A spraying drone of 105 kg stands on two hoops, left and right. Each one joins a front and a rear leg. Datum: on the ground midway between the hoops; x outward, y forward.

- Sockets on the frame: bore 35.3 mm, axes along x at y ±280, z 487, from x 146 to 177. An upright M5 bolt crosses each at x 157.
- Rubber pads 44 mm long and 4 mm thick, for a 35 mm round section, sit under the hoop at x 333, y ±349.
- A cross brace clamps to the hoop at x 314, z 116. It needs a straight length along y from 13 to 77 mm, on either side of the middle.
- A tank hangs above: between y -150 and 150 keep below z 200.
- Landing: three times full weight, possibly all on one hoop.
- 10,000 a year.

One hoop may take 3.1 kN, so 1,540 N per leg. The foot stands 156 mm outside the socket's mouth, which gives 240 N m there. A 35 x 1.5 mm tube has a modulus of 1,268 mm³: 190 MPa, or about 203 MPa with the torsion from the foot's 69 mm offset. 6061-T6 yields at 240 MPa.

The whole hoop is one bent tube, so there are no welds to soften it. It is bent soft and aged afterwards. Every bend has the same 80 mm radius, so one mandrel tool does all eight.

The top bend starts at x 177.5, right where the socket ends, so the stub inside stays straight. The leg then splays out and along to the ground. Between the foot's two bends 54 mm lies flat, enough for the 44 mm pad. From there the tube rises to z 116 and runs straight under the tank for the brace. The 5.5 mm bolt holes are drilled in a jig after bending.

The model, in build123d:

```python
"""Landing hoop."""

import math
from collections import namedtuple
from build123d import *

ADD = Mode.ADD
CUT = Mode.SUBTRACT
UP = (0, 0, 1)
Drilled = namedtuple("Drilled", "at along d depth kind pitch", defaults=("drill", None))
COARSE = {3: 0.5, 4: 0.7, 5: 0.8, 6: 1, 8: 1.25, 10: 1.5}
SUNK_HEAD = 8.5
CLEAR = {3: 3.4, 4: 4.5, 5: 5.5, 6: 6.6, 8: 9}


def tan(degrees):
    return math.tan(math.radians(degrees))


def pair(half, middle=0):
    return middle - half, middle + half


LONGERON_X = 156
LONGERON_W = 20
SIDE_X = LONGERON_X + LONGERON_W / 2
LEG_D = 35
LEG_WALL = 1.5
LEG_Z = 487
LEG_Y = 280
LEG_BEND = 80  # the tube bears no tighter bend
FOOT_X = 333
FOOT_PAD = 4
BRACE_X = 314
BRACE_Z = 116
FOOT_Z = LEG_D / 2 + FOOT_PAD
LEG_SOCKET = (-20, 11)
LEG_BOLT = -9
HOOP = [(SIDE_X + LEG_SOCKET[0], LEG_Y, LEG_Z), (245, LEG_Y, LEG_Z), (FOOT_X, 500, FOOT_Z), (FOOT_X, 292, FOOT_Z), (BRACE_X, 175, BRACE_Z)]
HOOP_PATH = [*((x, -y, z) for x, y, z in HOOP), *reversed(HOOP)]


def outline(points, radius=0, z=0, plane=Plane.XY):
    with BuildSketch(plane.offset(z)) as sketch:
        Polygon(*points, align=None)
        if radius:
            fillet(sketch.vertices(), radius)
    return sketch.sketch


def pegs(d, z0, z1, at=((0, 0),), draft=0, mode=ADD, plane=Plane.XY):
    """Round bosses or holes, d across at z0; draft narrows them toward z1."""
    height, way = abs(z1 - z0), (0, 0, math.copysign(1, z1 - z0))
    peg = Solid.make_cone(d / 2, d / 2 - height * tan(draft), height) if draft else Solid.make_cylinder(d / 2, height)
    add([plane.location * Plane((x, y, z0), (1, 0, 0), way).location * peg for x, y in at], mode=mode)


def turned(profile, mode=ADD, plane=Plane.XY):
    """A profile of (radius, height) revolved about the plane's normal."""
    revolve(outline(profile, plane=Plane(plane.origin, plane.x_dir, -plane.y_dir)), Axis(plane.origin, plane.z_dir), mode=mode)


def tap_drill(hole):
    """The core size of a tapped hole, and how deep a blind one is drilled at that size."""
    pitch = hole.pitch or COARSE[hole.d]
    return round(hole.d - pitch + 0.001, 1), hole.depth + 2 * pitch


def drill(holes):
    for hole in holes:
        mouth = Plane(hole.at, z_dir=hole.along)
        pegs(hole.d, -1, hole.depth, mode=CUT, plane=mouth)
        if hole.kind == "sunk":
            pegs(SUNK_HEAD, 0, 2, draft=45, mode=CUT, plane=mouth)
        if hole.kind == "dowel":
            turned([(0, 0), (hole.d / 2, 0), (hole.d / 2, hole.depth + 1.3), (0, hole.depth + 1.3 + 0.3 * hole.d)], CUT, mouth)
        if hole.kind == "blind":
            core, deep = tap_drill(hole)
            turned([(0, 0), (core / 2, 0), (core / 2, deep), (0, deep + 0.3 * core)], CUT, mouth)


HOOP_HOLES = [Drilled((SIDE_X + LEG_BOLT, y, LEG_Z - LEG_D / 2), UP, CLEAR[5], LEG_D) for y in pair(LEG_Y)]

with BuildPart() as hoop:
    with BuildLine() as path:
        FilletPolyline(*HOOP_PATH, radius=LEG_BEND)
    with BuildSketch(Plane(HOOP_PATH[0], z_dir=(1, 0, 0))):
        Circle(LEG_D / 2)
        Circle(LEG_D / 2 - LEG_WALL, mode=CUT)
    sweep(path=path.line)
    drill(HOOP_HOLES)

result = hoop.part
```
